At up to 10,000 rpm this coupling drives, centres and holds a centrifuge rotor that a user puts on and takes off by hand, without tools and with less than 25 N of finger force. Taking the rotor's foot as z 0, its hole is a 12.1 mm square with 0.8 mm corners that narrows 0.6° a side up to z 12.5, where it opens through the rotor's flat floor, and it starts in a conical mouth 16.8 mm across at z 0, with 20° sides. Below sits a brass bush on the motor's shaft, 4.2 mm across from z −0.5 to 14 with a 10 mm flange under it; the torque stays under 100 N mm, braking included, and 10,000 are needed a year.

Three jobs get three features. A 12 mm square carries the torque. A 20° cone at the foot centres the rotor without play. Two sprung tabs hold it down.

Each tab is 1.4 mm thick and free from z 2.5 up. Its 0.8 mm barb has to bend in by about 0.75 mm to pass the hole, 9.8 mm above the root's radii: 1.5 × 1.4 × 0.75 / 9.8² = 1.6% strain, which acetal takes repeatedly if the root is rounded. Sharp corners at the cone's flat top and the slot's floor can about double the strain there and start a crack. So both have a 0.5 mm radius, which holds the rise to about a third: 2.1%. The outer radius stays 0.05 mm inside the cone's surface, clear of the rotor, so it ends about 2 mm short of the tab's edges. There the tab meets the cone's slope in a corner that stays sharp, but it is blunter, about 135°, and lies mostly below the slot's floor, where the tab bends less. The barbs slope 30° and stay bent by 0.2 mm when seated, so they keep pressing the rotor onto the cone. Rotation throws the tabs outward and tightens the hold.

A post between the tabs covers the bush and stops them when they are pinched, at about 1.9% strain, or 2.5% at the radii. Its tapered top leads the rotor on.

The hub is moulded round the bush, which must be knurled to lock it, with a slide under each barb.

The model, in build123d:

```python
"""Hub."""

import math
from functools import cache
from build123d import *

UP = (Align.CENTER, Align.CENTER, Align.MIN)
DRAFT = 0.6
HUB_W = 12
HUB_FOOT = 0.5
HUB_H = 19.5
CONE_R = 8.4
CONE_ANGLE = 20
BUSH_D = 4.2
BUSH_L = 16.5
BUSH_FLANGE_T = 2
SEAT_H = 12.5
SLOT_Z = 2.5
SLOT_W = 1.35
TAB_T = 1.4
TAB_FILLET = 0.5  # at the tabs' roots, inside and out
BARB = 0.8
POST_H = 16
SQUARE_PLAY, BARB_SLOPE, BARB_PRELOAD = 0.1, 30, 0.2  # a seated rotor keeps the tabs bent, so the barbs wedge it onto the cone


def tan(degrees):
    return math.tan(math.radians(degrees))


def mirrored(half):
    return half + [(-x, y) for x, y in reversed(half) if x]


def seat(play, height, cone_top):
    """The square that drives a rotor, on the cone that centres it."""
    with BuildPart() as body:
        with BuildSketch():
            RectangleRounded(HUB_W + play, HUB_W + play, 0.8)
        extrude(amount=height, taper=DRAFT)
        with Locations((0, 0, -HUB_FOOT)):
            Cone(CONE_R + HUB_FOOT * tan(CONE_ANGLE), CONE_R - cone_top * tan(CONE_ANGLE), HUB_FOOT + cone_top, align=UP)
    return body.part


TAB_FACE = HUB_W / 2 - SEAT_H * tan(DRAFT)
BARB_Z = [SEAT_H + (x - SQUARE_PLAY / 2 - BARB_PRELOAD) * tan(BARB_SLOPE) for x in (0, BARB)]  # its root and its tip


@cache
def make_hub():
    half, (root_z, tip_z) = HUB_W / 2, BARB_Z
    with BuildPart() as flare:  # rounds a tab's outer root, just inside the cone's surface to clear the rotor
        with BuildSketch(Plane.XZ):
            with Locations((half - SLOT_Z * tan(DRAFT) + TAB_FILLET - 0.02, SLOT_Z + TAB_FILLET - 0.01)):  # sunk a hair into both faces
                Rectangle(TAB_FILLET + 0.1, TAB_FILLET + 0.1, align=(Align.MAX, Align.MAX))
                Circle(TAB_FILLET, mode=Mode.SUBTRACT)
        extrude(amount=half, both=True)
        Cone(CONE_R - 0.05, CONE_R - 0.05 - 2 * SLOT_Z * tan(CONE_ANGLE), 2 * SLOT_Z, align=UP, mode=Mode.INTERSECT)
    with BuildPart() as hub:
        add(seat(0, root_z, SLOT_Z))
        with BuildSketch(Plane.YZ):  # the post's top leads a rotor on
            Polygon(*mirrored([(half - root_z * tan(DRAFT), root_z), (half - 0.8, POST_H - 1.2), (half - 2.5, POST_H)]), align=None)
        extrude(amount=half - TAB_T, both=True)
        with BuildSketch(Plane.XZ, mode=Mode.PRIVATE) as head:  # the tabs' heads, with their barbs
            Polygon((half - TAB_T, root_z), (TAB_FACE, root_z), (TAB_FACE + BARB, tip_z), (TAB_FACE + BARB, tip_z + 0.4), (TAB_FACE + 0.25, tip_z + 1.6),
                    (TAB_FACE - 0.3, HUB_H), (half - TAB_T, HUB_H), align=None)
        with BuildSketch(Plane.YZ, mode=Mode.PRIVATE) as outline:
            with Locations((0, root_z)):
                Trapezoid(HUB_W - 1.8, HUB_H - root_z, 90 - DRAFT, align=(Align.CENTER, Align.MIN))
            fillet(outline.vertices().group_by(Axis.Y)[-1], 2)
        head = extrude(head.sketch, half, both=True, mode=Mode.PRIVATE) & extrude(outline.sketch, HUB_W, mode=Mode.PRIVATE)
        with PolarLocations(0, 2):
            add(head)
            add(flare.part)
        with BuildSketch(Plane.XZ) as slots:  # they free the tabs; the post between them is their stop
            root, opening = half - TAB_T, (POST_H - SLOT_Z) * tan(DRAFT)
            Polygon((0, POST_H), (root - SLOT_W - opening, POST_H), (root - SLOT_W, SLOT_Z), (root, SLOT_Z), (root + opening, POST_H), (root + opening + 0.06, HUB_H), (0, HUB_H), align=None)
            fillet(slots.vertices().group_by(Axis.Y)[0], TAB_FILLET)
            mirror(about=Plane.YZ)
        extrude(amount=HUB_W, both=True, mode=Mode.SUBTRACT)
        with Locations((0, 0, -HUB_FOOT)):
            Cylinder(BUSH_D / 2, BUSH_L - BUSH_FLANGE_T, align=UP, mode=Mode.SUBTRACT)
    return hub.part


result = make_hub()
```
